A small robot must sit on a walking frame and drive it through its tyres; this part holds the two together. Datum: seat centre, underside of the floor; y rearward, z up; mm.

- Frame: a beam 8.8 wide along y, top at z -1; a catch 9 wide at y 5.7, facing down at z -7.5; a peg 2.3 across, 2 tall, at y -4.3.
- Driven wheels: 34 diameter, 6 wide, at x ±12.25, axis y 5.7, z -15.2.
- Walking legs: they swing past both sides of the seat, from x ±19.7 outward.
- Robot: axis y -1.2, soles z 1.3, 17 g, body 31.4 across, 32.6 over the wheel arches, domed. Tyres 12 diameter at x ±12.25, 4 behind its axis.
- Robot's openings, above its soles: nose slot, lower edge 8.7; tail port 9 x 3, 2 deep, lower edge 20.2 and 14.5 behind its axis.
- Leave sensors clear at 30 degrees either side of the nose, and beside the tail.
- Press the tyres down with about 2.5 N; release by one hand; bear a 10 N thumb.
- 50,000 a year.

The 17 g robot is too light to grip the wheels, so the saddle has to be a spring as well as a seat. It is one ABS injection moulding: a cup about 38 mm across with 1.4 mm walls and a 1 mm floor, with windows where tyres meet wheels.

Two lugs enter the nose slot. Behind, a tongue 12 mm wide and 1.5 mm thick hooks into the tail port. The hook's 22 degree ramp sits 0.7 mm too low when free, so the port bends the tongue back and the ramp presses the robot down. The 2.5 N is an estimate to test.

Ribs leave 33.2 mm for the 32.6 mm wheel arches. Two notches and a low rear wall free the sensors.

Underneath, two clips with 0.7 mm barbs snap under the catch, rails straddle the beam, and a hole takes the peg. Openings in the floor let the mould form every catch without a slide.

CAD program (build123d, mm):

```python
"""Saddle, about the brief's datum.

The rider is the robot; the arch is the frame's beam, and the pier under it bears the catch.
HUB_RISE, ARCH_R, CATCH_Z and PEG_Y are measured from the frame's own origin, which lies at y 5.7, z -16 here.
"""

import math
from build123d import *

DRAFT = 1  # degrees, on moulded walls
FINE_DRAFT = 0.6  # on notches, latch, clips and guide ribs, and on the treads of the driven wheels
SHUT_DRAFT = 3  # on openings where the mould's halves slide shut on each other
SHUT_OFF = 0.1  # by which they meet beyond the tip of the latch's hook
SLOPE, FINE_SLOPE, SHUT_SLOPE = (math.tan(math.radians(angle)) for angle in (DRAFT, FINE_DRAFT, SHUT_DRAFT))
EDGE = 0.4  # rounding of the edges that fingers touch
ROUND = 0.3  # of small edges and inside corners
PLAY = 0.2  # running clearance on a diameter
HUB_RISE = 0.8  # of the driven wheels' axis over the frame's origin
WHEEL_D, WHEEL_WIDTH = 34, 6
ARCH_WIDTH = 9
ARCH_R = 15
CATCH_Z = 8.5  # underside of the rib that the saddle snaps under
PEG_Y = -10
PEG_D = 2.3
RIDER_D, RIDER_WIDTH, RIDER_HEIGHT = 31.4, 32.6, 30  # body, width over the wheel arches, top of its round dome; its base, 2 up, is 28.6 across
RIDER_PLAY = 0.3
TYRE_D, TYRE_Y = 12, 4  # behind its centre
GRILLE_Z, PORT_Z = 8.7, 20.2  # lower edges of the speaker slot in its nose and of the charging port in its dome; the port is 9 x 3 and 2 deep
PORT_R = math.sqrt((RIDER_D / 2) ** 2 - (PORT_Z + RIDER_D / 2 - RIDER_HEIGHT) ** 2)  # of the port's lower edge, behind its centre
SADDLE_Y, SADDLE_GAP = -5.7, 1
CLIP_PLAY = 0.2  # the clips click in with this to spare, and the latch draws the saddle up against them
RIDER_Y = -1.2
TRACK_R = WHEEL_D / 2 - WHEEL_WIDTH / 2 * FINE_SLOPE
TYRE_RISE = math.sqrt((TRACK_R + TYRE_D / 2) ** 2 - (SADDLE_Y + RIDER_Y + TYRE_Y) ** 2)  # of the tyres' axis over the wheels' centre
RIDE_Z = HUB_RISE - PLAY / 2 + TYRE_RISE - TYRE_D / 2 - ARCH_R - SADDLE_GAP - CLIP_PLAY  # the soles; floor and step stay under skid and shell
WALL, FLOOR = 1.4, 1
CUP_R, CUP_TOP = 19.2, 17
BELLY_Z, BELLY_R = 9, 30  # the wall draws in below this height
SHOULDER_R, SHOULDER_Z, SHOULDER_ROUND = 17.9, 2, 2.1
BASE_R, BASE_TAPER = 15, 0.2
RIM_Z, RIM_SLOPE = 14.7, 4  # the rim falls toward the rear
GUIDE_X = RIDER_WIDTH / 2 + RIDER_PLAY  # half the clear width between the guide ribs and between the corners, at their foot
CORNER_X, CORNER_R = GUIDE_X + (CUP_TOP - SHOULDER_Z - FLOOR) * SLOPE + WALL, 3
BACK_Y, BACK_WALL, BACK_FLAT, BACK_ANGLE = 16.6, 1.9, 8.2, 32  # thick only under the latch, so the corners let the rider pass behind the lugs
NOTCH_ANGLE, NOTCH_WIDTH, NOTCH_DEPTH, NOTCH_R, NOTCH_ROUND = 30, 5.2, 5.7, 2.6, 2  # free the rider's front sensors
BACK_NOTCH_X, BACK_NOTCH_Z, BACK_NOTCH_R = 11.8, 8.5, 3  # frees its rear sensors
WINDOW = [(8.3, -4.3), (15.4, -4.3), (15.8, 0), (15.8, 9.3), (11.5, 12), (8.3, 12)]  # the tyre meets the rim; the inner edge stops a tilted wheel
VENT_WIDTH, VENT_Y, VENT_Z = 7.6, -16.9, 5.4  # the opening in the front wall, under the lugs
SILL_Y, SILL_Z = -16, 4.6  # closes it, but for the slit above and the way of the lugs' cores at each end
LUG_X, LUG_WIDTH, LUG_Y, LUG_TIP, LUG_HEIGHT = 3, 1.2, -15.7, 0.6, 1  # two lugs enter the speaker slot: the rider goes in nose first
LUG_Z = RIDE_Z + GRILLE_Z  # the slot's edge bears on them
STOP_Y = RIDER_Y - math.sqrt((RIDER_D / 2) ** 2 - (LUG_X - LUG_WIDTH / 2) ** 2)  # pads over the lugs meet the rider's nose
STOP_Z, STOP_LEAN = 14.8, 0.15  # they lean in, and so take the latch's push at their top, where it hardly lifts the tyres; the lean strips off the core
GUIDE_WIDTH, GUIDE_TOP, RAMP = 1.1, 8, 28  # ribs that centre the rider, and their lead-in in degrees
RAIL_X, RAIL, RAIL_DEPTH, RAIL_Y = 4.6, 1.2, 3.6, (-13.2, 1)  # straddle the arch
LEDGE_X, HEEL_WIDTH = 3.9, 7  # the saddle stands on the arch by a ledge in each rail and a heel
CLIP_WIDTH, CLIP_THICK, CLIP_SLOT, CLIP_GAP = 6, 1.1, 1.2, 0.15
CLIP_BARB, CLIP_NOSE = 0.7, 1.8  # deep enough to stay caught while the latch's pull spreads the clips; lead-in under 30 degrees
CLIP_Z = CATCH_Z - ARCH_R - SADDLE_GAP - CLIP_PLAY
LATCH_Y, LATCH_WIDTH, LATCH_THICK, LATCH_TOP, LATCH_ROUND = 14.9, 12, 1.5, 31, 5.3
LATCH_ROOT = 2  # blends its sides into the back wall
JOG_Z, JOG_TOP, JOG_RISE, JOG_ROUND = 17.3, 19.6, 0.7, 2
TAB_Y, TAB_THICK = 12.8, 1.8
HOOK_WIDTH, HOOK_REACH = 5, 1.8
HOOK_LEAD, HOOK_RAMP, HOOK_LAND = 30, 22, 0.5  # degrees of lead-in and ramp; the level land at the tip holds the rider in a knock
HOOK_BITE = 0.7  # how far the free ramp lies below the port's edge, with all play taken up
HOOK_Y = TAB_Y - HOOK_REACH
HOOK_SLOPE = math.tan(math.radians(HOOK_RAMP))
HOOK_Z = RIDE_Z + PORT_Z - HOOK_BITE + (RIDER_Y + PORT_R - HOOK_Y - HOOK_LAND) * HOOK_SLOPE  # of the land
HOOK_RELIEF_WIDTH, HOOK_RELIEF, HOOK_RELIEF_LEAN = 8.2, 0.4, 15  # the hollow under the hook clears the rider's dome
FROM_BELOW = (Align.CENTER, Align.MIN)
FROM_ABOVE = (Align.CENTER, Align.MAX)
STANDING = (Align.CENTER, Align.CENTER, Align.MIN)


def polar(radius, angle):
    return Vector(radius, 0).rotate(Axis.Z, angle)


def cup(wall=0):
    """The saddle's outer body or, with a wall, the room inside it: round in front, with two corners and a flat back."""
    floor, back, r = FLOOR * wall / WALL, BACK_WALL * wall / WALL, CUP_R - wall
    shoulder, belly = (SHOULDER_R - floor, SHOULDER_Z + floor), (r - (CUP_TOP - BELLY_Z) * SLOPE, BELLY_Z)
    backs = [(Vector(side * BACK_FLAT, BACK_Y, BACK_NOTCH_Z), polar(1, 90 - side * BACK_ANGLE), wall if side else back) for side in (-1, 1, 0)]
    backs = [Plane(at - outward * thick, z_dir=outward - (0, 0, SLOPE)) for at, outward, thick in backs]
    with BuildPart() as arches:
        with BuildSketch(Plane.XY.offset(CUP_TOP)):
            Rectangle(2 * (CORNER_X - wall), CUP_R + WALL, align=FROM_BELOW)
        extrude(amount=SHOULDER_Z + floor - CUP_TOP, taper=DRAFT)
        for face in backs:
            split(bisect_by=face, keep=Keep.BOTTOM)
        fillet([arches.edges().sort_by_distance((side * CUP_R, BACK_Y, BELLY_Z))[0] for side in (1, -1)], CORNER_R - wall)
        if not wall:
            fillet(arches.edges().group_by(Axis.Z)[0].filter_by(Axis.Y), WALL)
    with BuildPart() as body:
        with BuildSketch(Plane.XZ) as section:
            Polygon((0, floor), (BASE_R - floor - BASE_TAPER, floor), (BASE_R - floor, SHOULDER_Z + floor), shoulder, belly, (r, CUP_TOP), (0, CUP_TOP), align=None)
            fillet(section.vertices().sort_by_distance(belly)[0], BELLY_R)
            fillet(section.vertices().sort_by_distance(shoulder)[0], SHOULDER_ROUND - wall)
        revolve(axis=Axis.Z)
        for face in backs:
            split(bisect_by=face, keep=Keep.BOTTOM)
        add(arches.part)
    return body.part


def above_rim(lower=0):
    """All that lies above the saddle's sloping rim and in the notches for the rider's sensors."""
    reach = 4 * CUP_R
    with BuildPart() as front:
        with Locations((0, 0, -lower)):
            Box(2 * reach, 2 * reach, reach, align=STANDING)
        half, flare, depth = NOTCH_WIDTH / 2 + lower, NOTCH_DEPTH * (SHUT_SLOPE + FINE_SLOPE), NOTCH_DEPTH + lower
        side = [(half, -depth), (half + flare, -lower), (half + 2 * NOTCH_ROUND, -lower), (half + 2 * NOTCH_ROUND, NOTCH_DEPTH)]
        for angle in (-90 - NOTCH_ANGLE, -90 + NOTCH_ANGLE):
            with BuildSketch(Plane(polar(BASE_R, angle), x_dir=polar(1, angle + 90), z_dir=polar(1, angle))) as notch:
                Polygon(*side, *((-x, z) for x, z in reversed(side)), align=None)
                fillet(notch.vertices().group_by(Axis.Y)[1].filter_by(lambda v: abs(v.X) < half + NOTCH_ROUND), NOTCH_ROUND - lower)
                fillet(notch.vertices().group_by(Axis.Y)[0], NOTCH_R + lower)
            extrude(amount=reach - BASE_R)
    with BuildPart() as room:
        with Locations(Location((0, 0, RIM_Z), (-RIM_SLOPE, 0, 0))):
            add(front.part)
        with BuildSketch(Plane.XZ.offset(-CUP_R / 2)) as notch:
            half, bottom = BACK_NOTCH_X + lower, BACK_NOTCH_Z - lower
            Polygon((-half, bottom), (half, bottom), (half + CUP_TOP * SHUT_SLOPE, bottom + CUP_TOP), (-half - CUP_TOP * SHUT_SLOPE, bottom + CUP_TOP), align=None)
            fillet(notch.vertices().group_by(Axis.Y)[0], BACK_NOTCH_R + lower)
        extrude(amount=CUP_R - reach)
    return room.part


def back_face(z):
    """y of the back wall's outer face."""
    return BACK_Y - (BACK_NOTCH_Z - z) * SLOPE


def latch_front(z):
    """y of the latch's inner face below its jog: it leans forward."""
    return LATCH_Y - (z - BACK_NOTCH_Z) * SLOPE


def latch_face(low, high):
    """The latch's inner face as seen along x, from the height high down to low. It steps back under the tab, round the rider's shoulder."""
    return [(TAB_Y + (high - JOG_TOP) * SLOPE, high), (TAB_Y, JOG_TOP), (latch_front(JOG_Z), JOG_Z), (latch_front(low), low)]


def latch():
    """The springy tongue on the back wall, with its thumb tab."""
    sunk, over, lean = BACK_NOTCH_Z - WALL, LATCH_TOP + WALL, (LATCH_TOP - JOG_TOP) * SLOPE
    back = [*((latch_front(z) + LATCH_THICK, z) for z in (sunk, JOG_Z + JOG_RISE)), (TAB_Y + TAB_THICK, JOG_TOP + JOG_RISE)]
    front = latch_face(sunk, over)
    with BuildPart() as tongue:
        with BuildSketch(Plane.YZ) as profile:
            Polygon(*back, (TAB_Y + TAB_THICK - lean, over), *front, align=None)
            fillet([profile.vertices().sort_by_distance(corner)[0] for corner in back[1:] + front[1:3]], JOG_ROUND)
        extrude(amount=LATCH_WIDTH, both=True)
        with BuildSketch(Plane.XZ) as outline:
            with Locations((0, sunk)):
                Trapezoid(LATCH_WIDTH, LATCH_TOP - sunk, 90 - FINE_DRAFT, align=FROM_BELOW)
                Rectangle(2 * BACK_FLAT, WALL - ROUND, align=FROM_BELOW)
            fillet(outline.vertices().group_by(Axis.Y)[-1], LATCH_ROUND)
            fillet(outline.vertices().group_by(Axis.Y)[1].filter_by(lambda v: abs(v.X) < LATCH_WIDTH / 2), LATCH_ROOT)
        extrude(amount=CUP_R, both=True, mode=Mode.INTERSECT)
        fillet(tongue.faces().sort_by(Axis.Z)[-1].edges().filter_by(Axis.X), EDGE)
    return tongue.part


def hook():
    """It enters the charging port: lead-in above, land and ramp below."""
    knee, heel, tip = HOOK_Y + HOOK_LAND, TAB_Y + TAB_THICK / 2, HOOK_Z + ROUND
    top = tip + (heel - HOOK_Y) / math.tan(math.radians(HOOK_LEAD))
    with BuildPart() as barb:
        with BuildSketch(Plane.YZ):
            Polygon((HOOK_Y, HOOK_Z), (knee, HOOK_Z), (heel, HOOK_Z - (heel - knee) * HOOK_SLOPE), (heel, top), (HOOK_Y, tip), align=None)
        extrude(amount=HOOK_WIDTH / 2, both=True)
    return barb.part


def under_catches():
    """The rooms under the latch's jog and hook and under the front lugs. They open through the floor, so the mould needs no slide."""
    low, back = CLIP_Z, TAB_Y + HOOK_RELIEF
    face = latch_face(low, HOOK_Z)

    def front(z):
        return HOOK_Y - SHUT_OFF - (HOOK_Z - z) * SHUT_SLOPE

    with BuildPart() as rooms:
        with BuildSketch(Plane.YZ) as profile:
            Polygon((front(low), low), *reversed(face), (front(HOOK_Z), HOOK_Z), align=None)
            fillet([profile.vertices().sort_by_distance(corner)[0] for corner in face[1:3]], JOG_ROUND)
        extrude(amount=LATCH_WIDTH, both=True)
        with BuildSketch(Plane.XZ):
            with Locations((0, low)):
                Trapezoid(LATCH_WIDTH + 2 * (LATCH_TOP - low) * SLOPE, LATCH_TOP, 90 - DRAFT, align=FROM_BELOW)
        extrude(amount=CUP_R, both=True, mode=Mode.INTERSECT)
        with BuildSketch(Plane.YZ):
            lean = (HOOK_Z - JOG_Z) * math.tan(math.radians(HOOK_RELIEF_LEAN))
            Polygon((HOOK_Y, JOG_Z), (back + lean, JOG_Z), (back, HOOK_Z), (HOOK_Y, HOOK_Z), align=None)
        extrude(amount=HOOK_RELIEF_WIDTH / 2, both=True)
        with BuildSketch(Plane.XY.offset(VENT_Z)):
            with Locations((0, VENT_Y)):
                Rectangle(VENT_WIDTH, CUP_R / 4, align=FROM_ABOVE)
        extrude(amount=-VENT_Z, taper=-DRAFT)
        with BuildSketch(Plane.XY.offset(LUG_Z)):
            with Locations((LUG_X, VENT_Y), (-LUG_X, VENT_Y)):
                Rectangle(LUG_WIDTH + ROUND, LUG_Y + ROUND - VENT_Y, align=FROM_BELOW)
        extrude(amount=-LUG_Z, taper=-DRAFT)
    return rooms.part


def clip_face():
    """Three points on a clip's inner face: at the floor's top, at the barb's square ledge, and at its tip."""
    x = ARCH_WIDTH / 2 + CLIP_GAP
    return [(x + (FLOOR - CLIP_Z) * FINE_SLOPE, FLOOR), (x, CLIP_Z), (ARCH_WIDTH / 2 - CLIP_BARB, CLIP_Z)]


def clip_taper():
    """A clip as seen along x, drafted toward its tip."""
    depth = FLOOR - CLIP_Z + CLIP_NOSE
    with BuildSketch() as outline:
        with Locations((-SADDLE_Y, FLOOR - depth / 2)):
            Trapezoid(CLIP_WIDTH, depth, 90 - DRAFT, rotation=180)
    return Plane.YZ * outline.sketch


def clips():
    """Two springy arms under the floor, whose barbs snap under the catch in the frame's pier. They are spread through the floor's openings."""
    root, knee, tip = clip_face()
    end, back = CLIP_Z - CLIP_NOSE, knee[0] + CLIP_THICK
    with BuildPart() as arms:
        with BuildSketch(Plane.XZ):
            Polygon(root, knee, tip, (tip[0], CLIP_Z - ROUND), (knee[0], end), (back - CLIP_GAP, end), (back, CLIP_Z), (root[0] + CLIP_THICK, FLOOR), align=None)
        extrude(amount=CUP_R, both=True)
        extrude(clip_taper(), amount=CUP_R, both=True, mode=Mode.INTERSECT)
        mirror(about=Plane.YZ)
    return arms.part


def over_barbs():
    """The rooms over the clips' barbs, which open through the floor."""
    root, knee, _ = clip_face()
    inner = knee[0] - CLIP_SLOT
    with BuildPart() as rooms:
        with BuildSketch(Plane.XZ):
            Polygon(root, (inner - (FLOOR - CLIP_Z) * SHUT_SLOPE, FLOOR), (inner, CLIP_Z), knee, align=None)
        extrude(amount=CUP_R, both=True)
        extrude(clip_taper(), amount=CUP_R, both=True, mode=Mode.INTERSECT)
        mirror(about=Plane.YZ)
    return rooms.part


def locators():
    """What locates the rider inside the cup: a guide rib on each side, two lugs with their pads in front, and the sill between them."""
    step = SHOULDER_Z + FLOOR / 2
    with BuildPart() as ribs:
        with BuildSketch(Plane.XY.offset(step)):
            with Locations((GUIDE_X, RIDER_Y)):
                Rectangle(CUP_R - GUIDE_X, GUIDE_WIDTH, align=(Align.MIN, Align.CENTER))
        extrude(amount=RIM_Z - step, taper=FINE_DRAFT)
        split(bisect_by=Plane((GUIDE_X, 0, GUIDE_TOP), z_dir=Vector(-1, 0, 0).rotate(Axis.Y, RAMP)), keep=Keep.BOTTOM)
        with BuildSketch(Plane.YZ.offset(LUG_X)):
            pad = [(STOP_Y - STOP_LEAN, LUG_Z + LUG_HEIGHT), (STOP_Y, STOP_Z), (-CUP_R, CUP_TOP)]
            Polygon((-CUP_R, VENT_Z), (LUG_Y, VENT_Z), (LUG_Y, LUG_Z + LUG_TIP), *pad, align=None)
        extrude(amount=LUG_WIDTH / 2, both=True)
        mirror(about=Plane.YZ)
        with BuildSketch(Plane.XY.offset(step)):
            with Locations((0, SILL_Y)):
                Rectangle(2 * LUG_X, SILL_Y - VENT_Y + ROUND, align=FROM_ABOVE)
        extrude(amount=SILL_Z - step, taper=DRAFT)
        add(cup(WALL / 2), mode=Mode.INTERSECT)
        add(above_rim(EDGE + ROUND / 2), mode=Mode.SUBTRACT)
    return ribs.part


with BuildPart() as saddle:
    # Cup, with its rim cut and rounded
    add(cup())
    add(cup(WALL), mode=Mode.SUBTRACT)
    skin, cut = saddle.part.shell(), above_rim()
    add(cut, mode=Mode.SUBTRACT)
    fillet(saddle.edges().filter_by(lambda edge: cut.distance_to(edge @ 0.5) + skin.distance_to(edge @ 0.5) < 1e-3), EDGE)
    add(latch())
    add(locators())
    add(clips())
    # Rails with their ledges, and the heel under the latch
    for inner, depth in ((RAIL_X, RAIL_DEPTH), (LEDGE_X, SADDLE_GAP)):
        with BuildSketch():
            with Locations((inner, RAIL_Y[0])):
                Rectangle(RAIL_X + RAIL - inner, RAIL_Y[1] - RAIL_Y[0], align=Align.MIN)
            mirror(about=Plane.YZ)
        extrude(amount=-depth, taper=DRAFT)
    with BuildSketch(Plane.YZ):
        low, high = -SADDLE_GAP, SHOULDER_Z
        Polygon((latch_front(low), low), (back_face(low), low), (back_face(high), high), (latch_front(high), high), align=None)
    extrude(amount=HEEL_WIDTH / 2, both=True)
    # Openings in the floor: under the catches, over the barbs, for the tyres and for the frame's peg
    add(under_catches(), mode=Mode.SUBTRACT)
    add(over_barbs(), mode=Mode.SUBTRACT)
    with BuildSketch():
        Polygon(*WINDOW, align=None)
        mirror(about=Plane.YZ)
        with Locations((0, PEG_Y - SADDLE_Y)):
            Circle((PEG_D + PLAY) / 2)
    extrude(amount=SHOULDER_Z + FLOOR, taper=DRAFT, mode=Mode.SUBTRACT)
    add(hook())

result = saddle.part
```
